Datum: the ankle axis of a powered prosthesis. The block joins foot to shank and takes the drive and both end stops.
- Shank eye: 26.75 mm wide, on a 12 mm axle in two flanged bushes (14 outside, flange 1 thick). The axle suits 42 mm over the ears.
- Its tail reaches 32 mm down. Flanks: front 15 mm from the axis, facing 45 degrees down; rear upright, 11 mm behind. It stops at 45 degrees toes down and 20 up on pads of 26 x 21 x 3 mm, centred 21 mm down.
- Drive rod: eye 21.8 mm wide, flanges 1 mm each side, on an 8 mm pin 57.4 mm behind and 8.1 below.
- Foot: flat top 35 mm below. M6 screws rise 23 mm ahead, 10 to either side; others go down 33 mm behind, 6.5 to either side.
- Angle sensor: M2.5 screws on the outer ear, 12.75 mm ahead and behind.
- Loads: 130 Nm, 2.5 kN in the rod, 1000 N at 114 mm ahead.
- Five yearly.

Bearing, crank and stops must keep their places under 130 Nm, so they are one piece, milled from 7075-T6.

The ears are 6.5 mm thick and leave a 29 mm fork: the eye, two bush flanges and 0.25 mm of play. Behind it the slot narrows to 24 mm for the rod. That leaves 9 mm cheeks round the crank pin, with 5 mm of metal round its bore.

The tail swings in a well. Its front wall is upright, 18 mm from the axis. The rear wall leans 20 degrees, 14 mm from the axis, so each pad meets its flank squarely. If a stop took the full 130 Nm, a pad would see 130 / 0.021 = 6.2 kN, or 11 MPa. Relief slots at the corners keep the walls flat over the pads' width.

Forefoot load tips the foot about the block's front edge and puts 85 Nm / 62 mm = 1.4 kN on the two heel screws. They bear on a 10 mm flange. Two cross windows, 20 and 13 mm, save weight.

The part in CadQuery (millimetres):

```python
"""Ankle block."""

import math
import cadquery as cq

TOES_UP = 20
ANKLE_CRANK, ANKLE_CRANK_DIP = 58, 8  # points back and down
INNER = (1, 0, 0)
UP = (0, 0, 1)
DOWN = (0, 0, -1)
SIDES = (-1, 1)


def polar(radius, degrees, centre=(0, 0)):
    angle = math.radians(degrees)
    return (centre[0] + radius * math.cos(angle), centre[1] + radius * math.sin(angle))


ANKLE_PIN = polar(ANKLE_CRANK, -ANKLE_CRANK_DIP)
LEAD_IN = 0.4
PITCH = {2.5: 0.45, 3: 0.5, 4: 0.7, 5: 0.8, 6: 1}
CLEARANCE = {2.5: 2.9, 3: 3.4, 4: 4.5, 5: 5.5, 6: 6.6, 10: 10.5}
DRILL_POINT, REAM_STOCK, REAM_SHORT = 140, 0.1, 0.6


def holes(mouths, d, depth, tap=0, tap_depth=0, sink=0, reamed=False):
    """Like holes: each mouth with its direction, the drill or reamer, the depth at full size, tap and countersink."""
    r, mouth = d / 2, (tap or d) / 2
    wall = [(sink / 2, 0), (mouth, sink / 2 - mouth)] if sink else [(mouth, 0)]
    if tap:
        wall += [(mouth, tap_depth), (r, tap_depth)]
    wall.append((r, depth))
    if reamed:
        wall += [(r - REAM_STOCK, depth), (r - REAM_STOCK, depth + REAM_SHORT)]
    point = wall[-1][0] / math.tan(math.radians(DRILL_POINT / 2))
    tool = (
        cq.Workplane("XZ")
        .polyline([(0, 0), *wall, (0, wall[-1][1] + point)])
        .close()
        .revolve(360, (0, 0, 0), (0, 1, 0))
        .val()
    )
    return cq.Compound.makeCompound(
        [tool.moved(cq.Plane(place, (0, 1, 0), way).location) for place, way in mouths]
    )


def toward(way, places):
    return [(place, way) for place in places]


def tapped(mouths, size, screw_depth):
    pitch = PITCH[size]
    return holes(mouths, round(size - pitch, 2), screw_depth + 4 * pitch, size, screw_depth + 2 * pitch)


def reamed(mouths, d, depth):
    return holes(mouths, d, depth, sink=d + 2 * LEAD_IN, reamed=True)


AXLE_D = 12
EAR_R, EAR_T = 16, 6.5
PIN_D = 8
BUSH_WALL = 1  # ISO 3547 flanged bushes, lined with PTFE; the flanges take the side thrust
CRANK_W, CRANK_SLOT = 42, 24
PAD_T = 3
ANKLE_PAD = (26, 21)
CAP_SCREW_R = 12.75
CORNER_R, BLEND_R = 4.2, 7.5
ANKLE_FORK = CRANK_W - 2 * EAR_T
TAIL_FRONT = 15
TAIL_BACK = 11
ANKLE_BASE, BASE_FRONT, BASE_BACK, ANKLE_FLOOR, ANKLE_FORK_BACK, CRANK_BOSS_R = -35, -29, 39.5, -5, 24, 9
STOP_WALLS = [  # each lies as its flank does at the stop
    cq.Location((0, 0, 0), (0, 0, 1), 180) * cq.Location((0, TAIL_FRONT + PAD_T, 0)),
    cq.Location((0, 0, 0), (1, 0, 0), TOES_UP) * cq.Location((0, TAIL_BACK + PAD_T, 0)),
]
RELIEF_TOPS = (-4.5, -8.5)
TOE_SCREWS, HEEL_SCREWS = [(s * 10, -23) for s in SIDES], [(s * 6.5, 33) for s in SIDES]
HEEL_SEAT_Y, HEEL_SEAT_Z = 27.5, -25
ANKLE_WINDOWS, INSTEP_FLOOR = [((2, -21.5), 20), ((38, -12), 13)], -10


def ear_holes(width):
    """Bush bore and the sensor cap's screws, in a fork of that outer width."""
    return {
        "bush bore": holes([((-width / 2, 0, 0), INNER)], AXLE_D + 2 * BUSH_WALL, width + 1, reamed=True),
        "cap screws": tapped(toward(INNER, [(-width / 2, s * CAP_SCREW_R, 0) for s in SIDES]), 2.5, EAR_T),
    }


def pin_hole(pin):
    return reamed([((-CRANK_W / 2, *pin), INNER)], PIN_D, CRANK_W + 1)


ANKLE_BLOCK_HOLES = {
    **ear_holes(CRANK_W),
    "pin bore": pin_hole(ANKLE_PIN),
    **{f"window {d}": holes([((-CRANK_W / 2, *place), INNER)], d, CRANK_W + 0.5) for place, d in ANKLE_WINDOWS},
    "toe screws": tapped(toward(UP, [(x, y, ANKLE_BASE) for x, y in TOE_SCREWS]), 6, 13),
    "heel screws": holes(toward(DOWN, [(x, y, HEEL_SEAT_Z) for x, y in HEEL_SCREWS]), CLEARANCE[6], HEEL_SEAT_Z - ANKLE_BASE + 0.5),
}


def tangent_point(centre, radius, point, side):
    """Where a line from the point touches the circle; side 1 lies anticlockwise of the point, seen from the centre."""
    dx, dy = point[0] - centre[0], point[1] - centre[1]
    angle = math.degrees(math.atan2(dy, dx) + side * math.acos(radius / math.hypot(dx, dy)))
    return polar(radius, angle, centre)


instep, saddle, heel = (BASE_FRONT, -12), (22, 1), (BASE_BACK, ANKLE_BASE + 12)
well = [
    (wall * cq.Location((0, -CORNER_R, z))).toTuple()[0][1:]
    for wall, levels in zip(STOP_WALLS, ((2 * ANKLE_BASE, 0), (0, 2 * ANKLE_BASE)))
    for z in levels
]
ear = [tangent_point((0, 0), EAR_R, saddle, 1), tangent_point((0, 0), EAR_R, instep, -1)]
boss = [tangent_point(ANKLE_PIN, CRANK_BOSS_R, heel, 1), tangent_point(ANKLE_PIN, CRANK_BOSS_R, saddle, -1)]

block = (
    cq.Workplane("YZ")
    .moveTo(*ear[1])
    .lineTo(*instep)
    .lineTo(BASE_FRONT, ANKLE_BASE)
    .lineTo(BASE_BACK, ANKLE_BASE)
    .lineTo(*heel)
    .lineTo(*boss[0])
    .threePointArc((ANKLE_PIN[0] + CRANK_BOSS_R, ANKLE_PIN[1]), boss[1])
    .lineTo(*saddle)
    .lineTo(*ear[0])
    .threePointArc((0, EAR_R), ear[1])
    .close()
    .extrude(CRANK_W / 2, both=True)
    .edges(
        cq.selectors.NearestToPointSelector((0, *saddle))
        + cq.selectors.NearestToPointSelector((0, *heel))
    )
    .fillet(BLEND_R)
)

# the fork for the shank eye and the rod eye
block = block.cut(
    cq.Workplane("XY", origin=(0, 0, ANKLE_FLOOR))
    .box(CRANK_SLOT, 3 * ANKLE_CRANK, 2 * EAR_R, centered=(True, True, False))
).cut(
    cq.Workplane("XY", origin=(0, ANKLE_FORK_BACK - ANKLE_CRANK, ANKLE_FLOOR))
    .box(ANKLE_FORK, 2 * ANKLE_CRANK, 2 * EAR_R, centered=(True, True, False))
    .edges("|Z")
    .fillet(CORNER_R)
)

# the seat of the heel screws
block = block.cut(
    cq.Workplane("XY", origin=(0, HEEL_SEAT_Y, HEEL_SEAT_Z))
    .box(CRANK_SLOT, ANKLE_CRANK, -HEEL_SEAT_Z, centered=(True, False, False))
    .edges("|Z")
    .fillet(CORNER_R)
)

block = block.cut(
    cq.Workplane("XY", origin=(0, BASE_FRONT, INSTEP_FLOOR))
    .box(ANKLE_FORK, -BASE_FRONT, EAR_R, centered=(True, False, False))
).cut(
    cq.Workplane("XY", origin=(0, BASE_BACK, ANKLE_BASE))
    .box(CRANK_SLOT, ANKLE_CRANK, -ANKLE_BASE, centered=(True, False, False))
)

# the well that the tail swings in
block = block.cut(cq.Workplane("YZ").polyline(well).close().extrude(ANKLE_FORK / 2, both=True))

for wall, top in zip(STOP_WALLS, RELIEF_TOPS):  # each wall is flat over its pad's whole width
    block = block.cut(
        cq.Workplane(cq.Plane(wall * cq.Location((0, -CORNER_R, top))))
        .slot2D(ANKLE_PAD[0] + 2 * CORNER_R, 2 * CORNER_R)
        .extrude(2 * ANKLE_BASE)
    )

for tools in ANKLE_BLOCK_HOLES.values():
    block = block.cut(tools)

result = block
```
